- The moving top of a small float valve in the floor of a 16 L disinfectant tank. It presses a rubber washer on the seat from above.
- Datum: the seat, z upward. The seat is a narrow rim, 15 to 15.5 mm in diameter.
- Washer: 1.5 mm thick, up to 17 mm across.
- A 4 mm stainless pin, knurled at its end, comes up through seat and washer to z = 5.5. It has 0.1 mm of side play, pulls down with 1.5 N to shut, and lifts by 2.3 mm to open. The liquid adds 0.3 N.
- A strainer cage surrounds the part: 29.9 mm bore, ceiling at z = 17.
- No liquid may seep down along the pin when the valve is shut.
- Always under disinfectant. 1,000 a year.

The washer seals only if it is pressed evenly all round, with barely 2 N in all. That calls for a stiff, flat disc. The head is a plain PP cylinder, 17 mm across and 7 mm high, turned from bar. PP stands lasting contact with the disinfectant.

At 17 mm it covers the seat's 15.5 mm by 0.75 mm all round, far more than the pin's side play, and leaves over 6 mm to the cage for the flow. When lifted its top is at z = 10.8, well under the ceiling.

The pin is pressed into a bore of 3.9 mm, 0.1 tight, and its knurl bites into the plastic. The bore is 4 mm deep and blind. The 3 mm above it stay solid, so no liquid can enter from the top and run down the pin. A turned piece needs no tool, which suits 1,000 small parts a year.

The model, in CadQuery:

```python
"""Valve head."""

import cadquery as cq

STEM_D = 4
STEM_FIT = 0.1
VALVE_HEAD = (17, 7, 4)


def make_valve_end(d, height, depth):
    """A cap that is pressed on the stem; the mouth of its bore is at z = 0."""
    return (
        cq.Workplane("XY")
        .circle(d / 2)
        .extrude(height)
        .faces("<Z")
        .workplane()
        .hole(STEM_D - STEM_FIT, depth)
    )


result = make_valve_end(*VALVE_HEAD)
```
